The tyre of a geared drive wheel must come off without opening the gear hub. This part carries the tyre and bolts to the hub.

Stations run from the wheel's middle plane toward the front:
- Hub: 189.9 mm across from −23 to 23, and 189.96 between −12 and 12. Its front face, at 23, has a boss 160 across up to 38.
- On a 174 circle in that face: eight M8 threads from −11.25°; eight screw heads, 13 across and 8 high, from 11.25°; two 8 mm spring pins at 0° and 180°, which end at 29.
- Tyre: polyurethane cast on, 250 outside, at least 20 thick.
- Frame plates at ±40.
- 19.6 kN on the tyre, 1,030 N m either way, and sideways scrub.
- The part draws off to the front. 200 a year.

To draw off forwards, the rim is a plain sleeve over the hub with one inward flange at the front. C45 is strong enough unhardened, and thick tube leaves less to turn away than solid bar.

The bore is 190 mm, a slip fit on the hub. The outside is 206 mm, so the wall is 8 mm and the tyre gets 22. It is 72 mm wide, 4 mm short of each frame plate.

The flange lies between stations 23 and 30. Eight 9 mm holes take its own screws. Eight notches of 15 mm clear the hub's screw heads, so those stay tight when the rim comes off. Two 8.2 mm holes slip over the pins. Peak torque puts 1,030 / 0.087 = 11.8 kN on the screws' circle.

Five grooves in the seat, 4 mm wide and 1.5 mm deep, key the cast tyre against scrub. The lands between are knurled, and the seat is left bare for the bond.

The model, in build123d:

```python
"""Rim."""

from math import cos, hypot, radians, sin
from build123d import *

class Round(float):
    """The radius of a section's inside corner, where a plain number would be a chamfer."""


def polar(radius, angle):
    return radius * cos(radians(angle)), radius * sin(radians(angle))


def circle(radius, count, start=0):
    return [polar(radius, start + 360 * k / count) for k in range(count)]


CLEARANCE = {3: 3.4, 4: 4.5, 5: 5.5, 6: 6.6, 8: 9, 10: 11}
LEAD_IN = 0.5
RIM_R = 103
RIM_HALF = 36
RIM_GROOVES, RIM_GROOVE_W, RIM_GROOVE_DEPTH = range(-26, 23, 12), 4, 1.5  # key the tyre sideways; the lands between are knurled for its torque
HUB_R = 95
COVER_FLANGE = 23
COVER_BOSS_R = 80
RIM_FLANGE = 30
HUB_BOLT_R = 87
HUB_BOLT_ANGLE = 11.25
RIM_DOWEL_HOLE_D = 8.2
HEAD_NOTCH_D = 15
HUB_BOLTS, COVER_TAPS, HUB_DOWELS = circle(HUB_BOLT_R, 8, HUB_BOLT_ANGLE), circle(HUB_BOLT_R, 8, -HUB_BOLT_ANGLE), circle(HUB_BOLT_R, 2)
RIM = [(HUB_R, -RIM_HALF, 1), (RIM_R, -RIM_HALF), (RIM_R, RIM_HALF), (HUB_R, RIM_HALF, LEAD_IN), (HUB_R, RIM_FLANGE),
       (COVER_BOSS_R + 0.5, RIM_FLANGE, LEAD_IN), (COVER_BOSS_R + 0.5, COVER_FLANGE, LEAD_IN), (HUB_R, COVER_FLANGE)]


def chamfered(points):
    """The corners of a section, with each chamfer as two."""
    corners = []
    for k, (r, z, *size) in enumerate(points):
        if not size:
            corners.append((r, z))
            continue
        for other in (points[k - 1], points[(k + 1) % len(points)]):
            share = size[0] / hypot(other[0] - r, other[1] - z)
            corners.append((r + (other[0] - r) * share, z + (other[1] - z) * share))
    return corners


def is_round(point):
    return isinstance(point[-1], Round)


def section(points):
    with BuildSketch(Plane.XZ) as sketch:
        with BuildLine():
            Polyline(chamfered([point[:2] if is_round(point) else point for point in points]), close=True)
        make_face()
        for r, z, radius in filter(is_round, points):
            fillet(sketch.vertices().sort_by_distance((r, z, 0))[0], radius)
    return sketch.sketch


def on(station, points, facing=1):
    """Places on a face square to Z, which looks along +Z or -Z."""
    return [Location((x, y, station), (0 if facing > 0 else 180, 0, 0)) for x, y in points]


def pocket(d, depth):
    Cylinder(d / 2, depth, align=(Align.CENTER, Align.CENTER, Align.MAX), mode=Mode.SUBTRACT)


def rim_grooves():
    with BuildSketch(Plane.XZ) as sketch:
        with Locations([(RIM_R, at) for at in RIM_GROOVES]):
            Rectangle(RIM_GROOVE_DEPTH, RIM_GROOVE_W, align=(Align.MAX, Align.MIN))
    return sketch.sketch


with BuildPart() as piece:
    revolve(section(RIM))
    revolve(rim_grooves(), mode=Mode.SUBTRACT)
    for places, d in ((COVER_TAPS, CLEARANCE[8]), (HUB_BOLTS, HEAD_NOTCH_D), (HUB_DOWELS, RIM_DOWEL_HOLE_D)):
        with Locations(on(RIM_FLANGE, places)):
            pocket(d, RIM_FLANGE - COVER_FLANGE)

result = piece.part
```
